Half of a hollow axle needs its middle length. At each end it is welded into a flange socket of 158.7 mm bore and 20 mm depth; the socket floors lie 584 mm apart and set the length of the half axle. A payload of up to 150 mm diameter must slide right through. In a hard landing the piece carries 2.1 kN m of bending, and the drive adds up to 241 N m of torque. Its outside lies in the air of a sealed ball at up to 28 kPa, and its bore is open to the weather, so the welds must be airtight. We need two a year.

Drawn 6061 tube, 160 mm outside and 152 mm inside, already has the bore that the payload needs. So it is only sawn, faced to 584 mm and turned at the ends.

Tube as sold is neither round nor exact enough for a socket. Each end is therefore turned to 158.6 mm for 22 mm, which leaves 0.1 mm of play and runs 2 mm past the socket's mouth. The faced ends bottom on the socket floors and hold the length during welding.

The turned ends are the weakest section, with a 3.3 mm wall and 61,200 mm³: 2.1 kN m gives 34 MPa there, and the torque 2 MPa of shear. Small chamfers let the ends enter.

The model, in OpenSCAD:

```openscad
// Axle tube.

$fn = 192;

CUFF_T = 2;
CUFF_AT = 858;
OUTER_RING_T = 8;
HUB_RIM_T = 7;
HUB_AT = CUFF_AT + CUFF_T + OUTER_RING_T + HUB_RIM_T;
BORE_R = 76;  // payload bay
SOCKET_DEPTH = 36;
EDGE = 0.5;  // lead-in chamfers
TUBE_R = 80;
CENTRE_HALF = 205;
INNER_FLANGE_T = 10;
OUTER_FLANGE_T = 20;
NECK_L = 30;
TUBE_SOCKET_L = 20;
TUBE_END_R = 79.3;
TUBE_END_L = 22;
OUTER_FLANGE_AT = HUB_AT - SOCKET_DEPTH;
TUBE_AT = CENTRE_HALF + INNER_FLANGE_T + NECK_L - TUBE_SOCKET_L;
TUBE_L = OUTER_FLANGE_AT - OUTER_FLANGE_T - NECK_L + TUBE_SOCKET_L - TUBE_AT;

// Its faced ends bottom in the flanges, which a tie rod holds square while they are welded.
module axle_tube() {
    rotate_extrude()
        polygon([
            [BORE_R, 0],
            [TUBE_END_R - EDGE, 0],
            [TUBE_END_R, EDGE],
            [TUBE_END_R, TUBE_END_L],
            [TUBE_R, TUBE_END_L + 1],
            [TUBE_R, TUBE_L - TUBE_END_L - 1],
            [TUBE_END_R, TUBE_L - TUBE_END_L],
            [TUBE_END_R, TUBE_L - EDGE],
            [TUBE_END_R - EDGE, TUBE_L],
            [BORE_R, TUBE_L]
        ]);
}

axle_tube();
```
